One floor panel is to fit all three drawers of a bedside chest, 15,000 a year. The heaviest drawer holds 60 N of goods.

Positions are from the drawer's face and from the lower edge of its sides. The sides are 8 mm thick and 335 mm apart inside. The front is 18 mm thick. The back's underside is at 12 mm and its rear face at 262 mm. Three 1 mm pilot holes for nails go up into that underside, 7.5 mm in from the rear face: one in the middle and one 140 mm to either side. The panel goes in from behind, once the other four pieces are joined, and must then stay put. Sides and front can be grooved for it to half the sides' thickness.

The sides' lower edges slide on runners, and a rail crosses just below them, so the panel may not sag past that edge. Bedroom air, 35 to 65 % humidity.

A solid pine floor would swell about 3 mm from front to back and push on the joints, so this is plywood, sawn from 4 mm sheet. Its face grain must run from side to side: the sag worked out below needs some 4500 MPa, which so thin a sheet has only along that grain.

Its size is 342 x 247.5 mm. Each side edge enters a 4 mm deep groove by 3.5 mm, and so does the front edge. The 0.5 mm left over lets the panel slide in easily. At the rear it ends flush with the back's outer face.

If only the sides carried it, 60 N over 335 mm would give 60 x 335 / 8 over 660 mm³, or 3.8 MPa, and a sag of under 5 mm. With its underside 8 mm above the sides' lower edge, it stays clear of the rail, and the front and back help as well.

Three 1.2 mm holes near the rear edge lead nails up into the back, which keeps the panel from sliding out.

The model, in CadQuery:

```python
"""Drawer bottom.

The front edge lies on y = 0, 14.5 mm behind the drawer's face, and the underside on z = 0, 8 mm above the sides' lower edge.
"""

import cadquery as cq

WIDTH = 390
DEPTH = 280
POST_W = 18
STOP_T = 8
OPENING = WIDTH - 2 * POST_W
NAIL_D = 1.2
TACKS = (-140, 0, 140)
SIDE_GAP = 1.5
FRONT_T = 18
WALL = 8
BACK_T = 15
PLY_T = 4
GROOVE_DEPTH = 4
TAIL = 10
BOTTOM_PLAY = 0.5
DRAWER_W, DRAWER_L = OPENING - 2 * SIDE_GAP, DEPTH - STOP_T
BACK_Y = DRAWER_L - TAIL - BACK_T / 2
BACK_W = DRAWER_W - 2 * (WALL - GROOVE_DEPTH)
BOTTOM_Y = FRONT_T - GROOVE_DEPTH + BOTTOM_PLAY
BOTTOM_W, BOTTOM_L = BACK_W - 2 * BOTTOM_PLAY, DRAWER_L - TAIL - BOTTOM_Y

result = (
    cq.Workplane("XY")
    .box(BOTTOM_W, BOTTOM_L, PLY_T, centered=(True, False, False))
    .faces(">Z")
    .workplane(origin=(0, 0, PLY_T))
    .pushPoints([(x, BACK_Y - BOTTOM_Y) for x in TACKS])
    .hole(NAIL_D)  # leads each nail to its pilot in the back
)
```
